The last reducer of a coating robot needs a hub that joins its output to the tool flange. Heights run outward from the reducer's output face, and angles anticlockwise as seen from the reducer.

Inner side: the output is 31 mm in diameter and stands 5 mm out of its case, with six M4 threads, 8 mm deep, on a 23 mm circle, the first at 0°. An 8 mm hole in its middle opens to the grease behind it, which must stay in.

Outer side: the tool flange is a disc of 50 mm diameter with a flat back at height 8. Six M4 screws hold it on a 38 mm circle, at 15° to each side of 0, 90 and 180°, and a 4 mm pin on that circle, at 247.5°, sets its angle.

Leave a place for a 2 mm gauge key to check the zero position, at 90°, in line with a slot in the head that carries the reducer. Peak torque is 23 N m, and the 6 kg tool, sped up at 1 g, loads it with 120 N. Yearly need: 300.

Two registers must run true to each other and the threads are small and loaded, so the hub is turned from C45 and blackened.

Its web is 8 mm thick and solid in the middle, which shuts the grease in once flange sealant closes the joint between web and output; each face has a shallow dish, 12 mm wide. A skirt reaches 4 mm back over the 31 mm output to centre on it, and stops 1 mm short of the case. On the outer side a 50 mm recess, 2 mm deep, centres the flange. The outside is 54 mm.

The output screws sink 4.2 mm so that the flange lies flat over them. At about 4 kN each they hold 6 × 4,000 × 0.15 × 0.0115 = 41 N m by friction, against 23. The flange's threads lie outside the output, where web and skirt together give 12 mm of depth. A 2 mm slot in the back face takes the gauge key.

The part in build123d (millimetres):

```python
"""Tool hub. The reducer's output face lies at z = -88.5, and outward is -z, so that height 8 is z = -96.5."""

import math
from collections import namedtuple
from build123d import *

LEAD_IN = 0.5
SHAFT_PRESS = 0.02
SLIDE = 0.02
MARK_W, MARK_DEPTH = 2, 1.5  # the two zero marks of an axis lie in line, and take one gauge key
PITCH = {3: 0.5, 4: 0.7, 5: 0.8, 6: 1, 8: 1.25, 10: 1.5, 12: 1.75, 16: 2}
TAP_DRILL = {3: 2.5, 4: 3.3, 5: 4.2, 6: 5, 8: 6.8, 10: 8.5, 12: 10.2}
CLEARANCE = {3: 3.4, 4: 4.5, 5: 5.5, 6: 6.6, 8: 9, 10: 11, 12: 13.5, 16: 18}
COUNTERBORE = {3: 6.5, 4: 8, 5: 10, 6: 11, 8: 14.5, 10: 17.5, 12: 20}
DOWELS = {4: (12, 0.4), 6: (16, 0.6), 8: (20, 0.8)}  # ISO 2338: length and chamfer
Reducer = namedtuple("Reducer", "name ratio od flange circle count screw body back front out face out_circle out_count out_screw bore")
J6_GEAR = Reducer("strain wave reducer, high-torque unit 14, 50 to 1, 7 N m", 50, 73, 9, 65, 6, 4, 56, -6, 30.5, 31, 35.5, 23, 6, 4, 19)
HEAD_END = -53
TOOL_D = 54
TOOL_BACK = -84.5
HUB_WEB = 8
HUB_RECESS = 2
TOOL_REGISTER = 50
HUB_CIRCLE = 38
HUB_ANGLES = (-15, 15, 75, 105, 165, 195)
HUB_DOWEL = 247.5
HUB_DISH = (12, 1)
DOWN = (Align.CENTER, Align.CENTER, Align.MAX)


def polar(r, angle):
    return r * math.cos(math.radians(angle)), r * math.sin(math.radians(angle))


def under(x, y, z):
    return Pos(x, y, z) * Rot(180, 0, 0)


def ring(place, circle, count, start=0):
    return [place * Pos(*polar(circle / 2, start + 360 * k / count)) for k in range(count)]


def spots(place, points):
    return [place * Pos(x, y) for x, y in points]


def lifted(places, height):
    return [place * Pos(0, 0, height) for place in places]


Holes = namedtuple("Holes", "name places d depth thread pitch thread_depth sink sink_depth reamed rise", defaults=(0, 0, 0, 0, 0, False, 0))
Seat = namedtuple("Seat", "name place d depth cored rise lead", defaults=(0, 0, 0))
Mark = namedtuple("Mark", "name place length rise", defaults=(0,))


def tapped(name, places, m, depth, through=False, **more):
    return Holes(name, places, TAP_DRILL[m], depth + (0 if through else 3 * PITCH[m]), m, PITCH[m], depth, **more)


def clear(name, places, m, depth, sunk=0, **more):
    return Holes(name, places, CLEARANCE[m], depth, sink=COUNTERBORE[m] if sunk else 0, sink_depth=sunk, **more)


def dowel_hole(name, place, d, tight, depth=None):
    """For half of a dowel: reamed to press it, or to slide on it."""
    return Holes(name, [place], d + (-SHAFT_PRESS if tight else SLIDE), depth or DOWELS[d][0] / 2 + 1, reamed=True)


def machine(features):
    """Cuts holes and seats into the part being built."""
    for f in features:
        if isinstance(f, Mark):
            with BuildSketch(f.place * Pos(f.length / 2, 0, f.rise)) as slot:
                SlotCenterToCenter(f.length, MARK_W)
            extrude(slot.sketch, amount=-MARK_DEPTH - f.rise, mode=Mode.SUBTRACT)
            continue
        if isinstance(f, Seat):
            with Locations(f.place * Pos(0, 0, f.rise)):
                Cylinder(f.d / 2, f.depth + f.rise, align=DOWN, mode=Mode.SUBTRACT)
            if f.lead:
                with Locations(f.place):
                    Cone(f.d / 2, f.d / 2 + f.lead, f.lead, align=DOWN, mode=Mode.SUBTRACT)
            continue
        for d, depth in ((f.sink, f.sink_depth), (f.thread, f.thread_depth), (f.d, f.depth * (f.depth > f.thread_depth))):
            if d and depth:
                with Locations(*lifted(f.places, f.rise)):
                    Cylinder(d / 2, depth + f.rise, align=DOWN, mode=Mode.SUBTRACT)


def broken(profile, size=LEAD_IN):
    """The half section with a chamfer on each corner that is marked by a third value."""
    out = []
    for before, corner, after in zip(profile[-1:] + profile, profile, profile[1:] + profile[:1]):
        at = Vector(*corner[:2])
        out += [tuple(at + (Vector(*other[:2]) - at).normalized() * size)[:2] for other in (before, after)] if len(corner) > 2 else [corner]
    return out


C = "chamfer"
J6_FACE = HEAD_END - J6_GEAR.face
HUB_FLOOR = J6_FACE - HUB_WEB
HUB_SCREWS = [polar(HUB_CIRCLE / 2, -angle) for angle in HUB_ANGLES]
HUB_PIN, DISH_R = polar(HUB_CIRCLE / 2, HUB_DOWEL), HUB_DISH[0] / 2
TOOL_HUB = broken([(0, HUB_FLOOR + HUB_DISH[1]), (DISH_R, HUB_FLOOR + HUB_DISH[1]), (DISH_R, HUB_FLOOR), (TOOL_REGISTER / 2, HUB_FLOOR), (TOOL_REGISTER / 2, HUB_FLOOR - HUB_RECESS, C),
                   (TOOL_D / 2, HUB_FLOOR - HUB_RECESS, C), (TOOL_D / 2, TOOL_BACK, C), (J6_GEAR.out / 2, TOOL_BACK, C), (J6_GEAR.out / 2, J6_FACE), (DISH_R, J6_FACE),
                   (DISH_R, J6_FACE - HUB_DISH[1]), (0, J6_FACE - HUB_DISH[1])])
TOOL_HUB_CUTS = [
    clear("output screws", ring(under(0, 0, HUB_FLOOR), J6_GEAR.out_circle, J6_GEAR.out_count), J6_GEAR.out_screw, HUB_WEB, 4.2),
    tapped("flange screws", spots(under(0, 0, HUB_FLOOR), HUB_SCREWS), 4, 7.5),
    dowel_hole("flange dowel", under(*HUB_PIN, HUB_FLOOR), 4, True),
    Mark("J6 zero", Rot(0, 0, 90) * Pos(TOOL_D / 2 - 4, 0, TOOL_BACK), 5),
]
profile = TOOL_HUB
cuts = TOOL_HUB_CUTS

with BuildPart() as part:
    with BuildSketch(Plane.XZ):
        Polygon(*profile, align=None)
    revolve(axis=Axis.Z)
    machine(cuts)

result = part.part
```
